Inside a robot's forearm a shaft carries the drive for the tool's rotation from a motor gear at the rear to a gear at the wrist. Positions are from the front face of the front bearing, rearward positive.

- Bearings 12 × 24 × 6 at 0 to 6 and 141 to 147 mm. The rear one floats in its housing against a spring washer.
- Wrist gear at -20 to 0, with teeth from -20 to -10 and 30 mm pitch diameter. Motor gear at 147 to 167.
- Both gears have 12 mm bores with slots for 4 mm keys, and must be removable.
- Peak torque 8 N m, up to 3,000 rpm, reversing constantly.
- Twist must not add noticeable play at the tool, which turns 20 times slower.
- Greased gears; 2,000 shafts a year.

The worst section is the overhung front end. At 8 N m the teeth push with 8 / 0.015 = 533 N, or 567 N with the radial part. Acting 18 mm from the bearing's middle, that bends the 12 mm journal at about 60 MPa. It reverses every turn, so the shaft is turned from tough 42CrMo4 bar.

Between the bearings the diameter grows to 15 mm. That makes a 1.5 mm shoulder for each inner ring and keeps the twist over 135 mm to about 0.003 rad at peak, which the 20:1 reduction makes negligible.

Each gear sits against its bearing and is held by a circlip in an 11.5 mm groove, so it comes off without a press. The key seats are 12 mm long and 2.5 mm deep, milled on the same side of the shaft. The ends run 4 mm past the gears to leave metal beyond the grooves.

CAD program (CadQuery, mm):

```python
"""Drive shaft of J6, the tool's rotation, along z with rearward positive.

The front face of the front bearing, from which the brief measures, is at z = 196.
"""

import math
import cadquery as cq

KEYS = {9: (3, 1.8, 1.4), 12: (4, 2.5, 1.8), 19: (6, 3.5, 2.8), 25: (8, 4, 3.3)}  # DIN 6885 by shaft: width, depth in shaft and in hub
LEAD_IN = 0.5

MOTOR_WALL = 12
WRIST_JOINT = 191
FOREARM_NOSE = WRIST_JOINT + MOTOR_WALL
GEAR_BOX_X = 336
SHAFT_BEARINGS = (FOREARM_NOSE - 7, GEAR_BOX_X + 1)
SHAFT_GEARS = (SHAFT_BEARINGS[0] - 20, SHAFT_BEARINGS[1] + 6)
SHAFT_KEYS = (SHAFT_GEARS[0] + 8, SHAFT_GEARS[1] + 10)
CIRCLIP_GROOVE, SHAFT_GROOVES, KEY_LENGTH = (11.5, 1.1), (SHAFT_GEARS[0] - 1.1, SHAFT_GEARS[1] + 20), 12  # DIN 471 12 x 1


def level(z):
    return cq.Workplane("XY", origin=(0, 0, z))


def rod(d, start, end):
    """A round bar along z with both ends chamfered."""
    return level(start).circle(d / 2).extrude(end - start).faces("|Z").edges().chamfer(LEAD_IN)


def key_plane(shaft, z):
    return cq.Plane(origin=(shaft / 2 - KEYS[shaft][1], 0, z), xDir=(0, 0, 1), normal=(1, 0, 0))


def key(shaft, z, length=KEY_LENGTH):
    """A DIN 6885 A key, or its seat, on the +x side of a shaft along z."""
    return cq.Workplane(key_plane(shaft, z)).slot2D(length, KEYS[shaft][0]).extrude(math.floor(sum(KEYS[shaft][1:])))


def circlip_groove(z):
    return level(z).circle(7).circle(CIRCLIP_GROOVE[0] / 2).extrude(CIRCLIP_GROOVE[1])


# journals k5, drawn at their nominal size
shaft = rod(12, SHAFT_GEARS[0] - 4, SHAFT_GEARS[1] + 24).union(rod(15, SHAFT_BEARINGS[0] + 6, SHAFT_BEARINGS[1]))
for z in SHAFT_GROOVES:
    shaft = shaft.cut(circlip_groove(z))
for z in SHAFT_KEYS:
    shaft = shaft.cut(key(12, z))

result = shaft
```
